Operators open the spray tank at every refill, with wet gloves on. This part shuts it. One a craft, 300 a year.

The mouth of the neck is zero. The neck is 120 mm outside and stands free for 22 mm. It has a right-handed thread rib, 2 mm high, with 5 mm pitch and two turns, whose first turn starts about 7 mm below the mouth. A rubber ring of 119 mm outside and 103 inside lies on the mouth; it is 3 mm thick and seals when pressed to 2.3. The opening inside is 96 mm.

Liquid at 2 g can press up with 0.1 bar, or about 113 N over the neck. The part must not get lost, so a lanyard will be tied to it. It sees pesticide, sun and the odd drop on the ground.

Polypropylene resists the chemicals and is tough enough to be dropped. It is a UV-stabilised grade, because the plain one turns brittle in the sun and would then crack. The body is injection moulded. At 300 a year, a mould core that unscrews doesn't pay, so the core is plain and the thread is chased afterwards on a lathe. It has 0.35 mm of play, so grit doesn't jam it.

The roof is 3 mm thick and flat below, to press evenly on the rubber ring. The skirt is 20 mm deep and covers nearly all of the thread. Outside it is 8 mm larger than the neck, which leaves about 1.6 mm of wall behind the groove.

Wet gloves need something to push on, so four lobes stand out at the rim and a double bar with cross ribs runs over the top. The bar and low side ribs also stiffen the roof. Below the front lug, two cheeks take a 3 mm spring pin for the lanyard. The pin stands 3.3 mm off the skirt, so a common 2 or 3 mm cord passes behind it. Set 2 mm closer, it would leave only 1.3 mm, enough for no more than a 1 mm steel rope or cord. The front lug is 2 mm longer than the rear one, so that it covers the cheeks. A thumb tab stands on the rear lug.

CAD program (CadQuery, mm):

```python
"""Filler cap, moulded in UV-stabilised polypropylene."""

import math
import cadquery as cq

FILLER_D = 120
FILLER_THREAD = (FILLER_D, 5, 2, 2)
THREAD_TOP = -6
THREAD_CREST = 0.8
FILLER_PLAY = 0.35
CAP_CATCH, CATCH_PIN = (12, 3, 10), (3, 20, -14)  # the filler cap's cheeks: spacing, thickness, reach; their pin: size, length, height

FILLER_SKIRT, FILLER_ROOF, GASKET_T, GASKET_SQUEEZE = 20, 3, 3, 0.7  # z = 0 of a cap is its underside, on the gasket
SEATED = GASKET_T - GASKET_SQUEEZE


def both(points):
    """The points and their mirror images across x = 0."""
    return [(s * p[0], *p[1:]) for p in points for s in (1, -1)]


def rounded(width, length, radius, places):
    """Rectangles with rounded corners."""
    return cq.Sketch().push(places).rect(width, length).reset().vertices().fillet(radius)


def level(z):
    return cq.Workplane("XY", origin=(0, 0, z))


def cap_groove(d, pitch, turns, rib, play):
    """A cap's groove for a right-handed neck thread, in quarter turns; it runs out below."""
    r, crest = d / 2 + rib + play, THREAD_CREST / 2 + play
    root = crest + (rib + play + 0.5) * math.tan(math.radians(30))
    quarter = (
        cq.Workplane("XZ")
        .polyline([(d / 2 - 0.5, -root), (r + 0.03, -crest), (r - 0.03, crest), (d / 2 - 0.5, root)])
        .close()
        .sweep(cq.Wire.makeHelix(pitch, pitch / 4, r), isFrenet=True)
        .val()
    )
    return cq.Workplane("XY").newObject([
        quarter.moved(cq.Location((0, 0, THREAD_TOP - SEATED - pitch * k / 4), (0, 0, 1), -90 * k))
        for k in range(round(4 * turns) + 6)
    ])


def filler_cap_blank():
    r = FILLER_D / 2
    cap = (
        cq.Workplane("XZ")
        .polyline([(0, 0), (r + 0.45, 0), (r + 0.8, -FILLER_SKIRT), (r + 3.9, -FILLER_SKIRT),
                   (r + 4.2, -1), (r + 4, FILLER_ROOF), (0, FILLER_ROOF)])
        .close()
        .revolve(360, (0, 0, 0), (0, 1, 0))
        .faces(">Z").edges().fillet(2)
    )

    # grip lobes
    places = [cq.Location((0, 0, 0), (0, 0, 1), angle) * cq.Location((r + 4.5, 0, 0))
              for angle in (-25, 155, 25, 205)]
    cap = cap.union(level(-1).placeSketch(rounded(9, 30, 4, places)).extrude(FILLER_ROOF + 0.6, taper=2))

    # lugs; the cap is held by its thread, and they latch nothing
    lugs = [rounded(18, length, 2, [(0, y)])
            for y, length in ((r + 6, 10), (-r - 7, 12))]  # the front one covers the cheeks
    cap = cap.union(level(-1).placeSketch(*lugs).extrude(FILLER_ROOF + 0.6, taper=2))

    # cheeks under the front lug, for the pin that takes a lanyard
    cap = cap.union(
        level(-1)
        .pushPoints(both([(CAP_CATCH[0] / 2, -r - 2.5 - CAP_CATCH[2] / 2)]))
        .rect(*CAP_CATCH[1:])
        .extrude(2 - FILLER_SKIRT, taper=1)
    )

    # thumb tab on the rear lug
    cap = cap.union(level(FILLER_ROOF - 1).center(0, r + 9).rect(16, 3).extrude(14, taper=1.5))

    # bar and ribs
    bar = level(FILLER_ROOF - 1).placeSketch(rounded(2.6, FILLER_D + 18, 1, both([(6.5, 0)]))).extrude(9, taper=1.5)
    ribs = level(FILLER_ROOF - 1).rarray(1, 34, 1, 5).rect(13, 2.6).extrude(9, taper=1.5)
    cap = cap.union(bar.union(ribs))

    low_ribs = [rounded(2.6, length, 1, both([(x, 0)])) for x, length in ((24, 96), (42, 70))]
    return cap.union(level(FILLER_ROOF - 1).placeSketch(*low_ribs).extrude(3.5, taper=2))


def make_filler_cap():
    pin_d, pin_length, pin_z = CATCH_PIN
    # a 3 mm cord passes behind the pin
    pin_hole = (
        cq.Workplane("YZ", origin=(-pin_length / 2, -FILLER_D / 2 - 8.8, pin_z))
        .circle(pin_d / 2)
        .extrude(pin_length)
    )
    return filler_cap_blank().cut(cap_groove(*FILLER_THREAD, FILLER_PLAY)).cut(pin_hole)


result = make_filler_cap()
```
